One phase of a 24 kV ring main unit needs a conductor that links its three bays inside an SF6 tank, carrying 630 A continuously, 20 kA for one second and 50 kA peak. Counted from the left joint, M10 joints lie at 0, 397 and 794 mm, each with a 32 × 8 mm copper dropper in front and 41 mm round shield cups outside; at the left joint a 10 mm thick tongue also lies behind. Insulating braces with a 10.6 mm wide slot hold the conductor at 305.5 and 702.5 mm, each by a 5 mm cross pin, and the next phase runs 58 mm behind and 82 mm above, so that the peak current pushes with 5 kN per metre; 125 kV impulses must not start a discharge, and 1,000 units are built a year.

All joints lie on one line, so a straight copper bar does the job: sawn to 824 mm, drilled and silver plated, with no tool to pay for. Silver keeps the resistance of the bolted joints low.

The section is 30 × 10 mm. With its rounded edges it has 292 mm², which gives 630/292 = 2.2 A/mm², and 20 kA for a second warms it by only about 30 K.

The peak force decides the strength. The longest free length is 305 mm, and across the thin side the push is 5 × 58/100 = 2.9 N/mm. That makes 2.9 × 305²/8 = 34 N m, or 87 MPa at a brace's pin hole; the vertical share brings it to about 120 MPa. Soft copper would stay bent at that, so the bar must be ordered half-hard, with a yield strength of at least 200 MPa.

The long edges have a 3 mm radius, because a sharp edge would concentrate the field. The bar ends 15 mm beyond the outer holes, which keeps the sawn ends almost wholly between the shield cups. Holes of 11 mm give the M10 joints 1 mm of play.

CAD program (OpenSCAD, mm):

```openscad
// Busbar L1. x = 0 lies 504 mm to the right of the left joint; y points to the rear and z up.

$fn = 96;

SIDES = [-1, 1];
BAY_PITCH = 397;
PHASE_PITCH = 107;
BAYS = [-BAY_PITCH, 0, BAY_PITCH];
CLEAR_M10 = 11;
BAR_W = 30;
BAR_T = 10;
BAR_EDGE = 3;
BRACES_X = [for (side = SIDES) side * BAY_PITCH / 2];

joints = [for (bay = BAYS) bay - PHASE_PITCH];

// Holes along y through the bar, one at each x.
module drill(d, spots) {
    for (x = spots)
        translate([x, 0, 0])
            rotate([90, 0, 0])
                cylinder(d = d, h = 2 * BAR_T, center = true);
}

difference() {
    translate([joints[0] - 15, 0, 0])
        rotate([90, 0, 90])
            linear_extrude(joints[len(joints) - 1] - joints[0] + 30)
                offset(r = BAR_EDGE)
                    square([BAR_T - 2 * BAR_EDGE, BAR_W - 2 * BAR_EDGE], center = true);
    drill(CLEAR_M10, joints);
    drill(5, BRACES_X);
}
```
